- Holds one fan module behind a server's rear wall; the module slides out rearward by hand.
- Datum: fan axis x 0, z 0; rear wall's outer face y 0.
- Module: 94 wide, 92 high, from y 24 to 120, about 0.6 kg. A lug on each side, 8 high, reaches x ±50.5 at y 100 to 108; the right one is at z −21, the left one at z +21.
- Outside each side a spring leaf, 20 high, catches the lug. It is fixed at y 8 and 18, at the lug's height.
- A separate hood closes the top and is welded to the outside of the sides.
- Wall fixings, 3.2 mm: x ±41, z ±35.
- Bays stand on top of each other at 94.2 pitch.
- Warm exhaust air, some vibration.
- 4,000 a year.

The stack decides the sheet. Of the 94.2 mm pitch the module needs 92, so floor and hood share 2.2 mm. I use 0.76 mm galvanised steel, cut by laser and folded to a U; the bay is 94 high with its hood.

Inside it is 94.6 wide, which gives the module 0.3 mm a side. The sides rise to z 44, so the hood can overlap them for its welds.

Two feet fold inward against the wall and take four rivets. Turned inward, they leave the outside free for the spring leaves, and the module starts 23 mm behind them.

Each side has a slot 8.6 high, open at the rear edge and ending at y 99.8. The lug runs in there and meets the leaf outside. The slots and the leaf's rivet holes sit at z −21 on the right and +21 on the left.

The part in FreeCAD (millimetres):

```python
"""Fan bay."""

import FreeCAD as App
import Part
from FreeCAD import Vector

THIN = 0.76
SIDES = (-1, 1)
FAN_L = 76
FAN_Y = 24
BAY_W, BAY_H, BAY_L = 48.06, 47, 114  # half width, half height, length
BAY_RIVETS = [(s * 41, u * 35) for s in SIDES for u in SIDES]
SHUTTER_Y = FAN_Y + FAN_L
LEAF_Z = 21
LEAF_RIVETS = (8, 18)

x = BAY_W - THIN / 2


def round_low_edges(box, axis, radius):
    """Fillet the left and right edges of the box's lowest face along axis (1: Y, 2: Z)."""
    low = min(e.CenterOfMass[axis] for e in box.Edges)
    edges = [
        e for e in box.Edges
        if abs(e.CenterOfMass[axis] - low) < 1e-4 and abs(e.CenterOfMass.x) > 1
    ]
    return box.makeFillet(radius, edges)


# floor and side walls
part = Part.makeBox(2 * BAY_W, BAY_L - 3, BAY_H + 44, Vector(-BAY_W, 3, -BAY_H))
part = round_low_edges(part, 2, 2 * THIN)
inside = Part.makeBox(
    2 * (BAY_W - THIN), BAY_L + 3, BAY_H + 44, Vector(THIN - BAY_W, 0, THIN - BAY_H)
)
inside = round_low_edges(inside, 2, THIN)
part = part.cut(inside)

# riveting flanges, bent in from the side walls
flanges = Part.makeBox(2 * BAY_W, 10, 2 * 42, Vector(-BAY_W, 0, -42))
flanges = round_low_edges(flanges, 1, 2 * THIN)
inside = Part.makeBox(2 * (BAY_W - THIN), 12, 2 * 45, Vector(THIN - BAY_W, THIN, -45))
inside = round_low_edges(inside, 1, THIN)
opening = Part.makeBox(2 * 36, 20, 2 * 45, Vector(-36, -10, -45))
part = part.fuse(flanges.cut(inside).cut(opening)).removeSplitter()

for s in SIDES:
    # the lugs of the shutter, the module's rear part, run in here
    notch = Part.makeBox(
        5, BAY_L - SHUTTER_Y + 0.2, 2 * 4.3,
        Vector(s * 47.5 - 2.5, SHUTTER_Y - 0.2, -s * LEAF_Z - 4.3),
    )
    part = part.cut(notch)
    for y in LEAF_RIVETS:
        hole = Part.makeCylinder(
            3.3 / 2, 2 * THIN, Vector(s * x - THIN, y, -s * LEAF_Z), Vector(1, 0, 0)
        )
        part = part.cut(hole)

for rivet_x, rivet_z in BAY_RIVETS:
    hole = Part.makeCylinder(3.3 / 2, 3 * THIN, Vector(rivet_x, -THIN, rivet_z), Vector(0, 1, 0))
    part = part.cut(hole)

result = part.removeSplitter()
Part.show(result)
```
